Each arm of a serving robot hangs on one short member that runs from a block in the chest out to the arm's steel tube. Design that member, the same for left and right.

Distances from the robot's middle plane:
- It rests on the block from there out to 36 mm, on a flat seat 20.1 mm wide with a step in front.
- One M8 screw with a 16 mm washer under its head, from above, at 13 mm clamps it with several kilonewtons.
- It must end 2 mm short of the middle, because the other arm's comes from the far side.
- Outside, it is welded to a 20 mm square tube whose centre plane is 180 mm out and turned in by 7 degrees.
- The hands must be able to shift a little before the screw is tightened, so that the trays set their distance.
- Load: 25 N m of twist.

Twist governs, and the member is also squeezed by a strong screw. A hollow tube would cave in under the screw's head, so I take solid bar, 20 mm square, which fills the seat and matches the arm's tube.

Twisted by 25 N m it sees 25,000 / (0.208 × 20³) = 15 MPa.

It is sawn to a mean length of 168 mm. The outer end is mitred by 7 degrees, so that it lies flat against the tube for welding. The inner end is square.

The screw's hole is 11 mm, drilled 11 mm from the inner end. Round an M8 that leaves 1.5 mm on every side, enough for the trays to set the hands before the screw is tightened. The bar is the same both ways up, so turned over it serves the other arm. It is coated after welding.

CAD program (CadQuery, mm):

```python
"""Arm stub. From the shoulder block out to the arm tube, against which it is mitred. Its wide hole lets the trays set the hands' distance.
x runs outward from the inner end, which lies 2 mm from the robot's middle plane; y points to the robot's rear."""

import math
import cadquery as cq

SHOULDER_Y = 180
ARM_TOE = 7
ARM_TUBE = 20
STUB_END_Y = 2
STUB_SCREW_Y = 13
STUB_SCREW_HOLE = 11


def cos(degrees):
    return math.cos(math.radians(degrees))


def tan(degrees):
    return math.tan(math.radians(degrees))


STUB_L = SHOULDER_Y - ARM_TUBE / 2 / cos(ARM_TOE) - STUB_END_Y

mitre = ARM_TUBE / 2 * tan(ARM_TOE)
stub = (
    cq.Workplane("XY")
    .polyline([(0, -ARM_TUBE / 2), (STUB_L - mitre, -ARM_TUBE / 2), (STUB_L + mitre, ARM_TUBE / 2), (0, ARM_TUBE / 2)])
    .close()
    .extrude(ARM_TUBE / 2, both=True)
    .cut(
        cq.Workplane("XY")
        .center(STUB_SCREW_Y - STUB_END_Y, 0)
        .circle(STUB_SCREW_HOLE / 2)
        .extrude(ARM_TUBE, both=True)
    )
)

result = stub
```
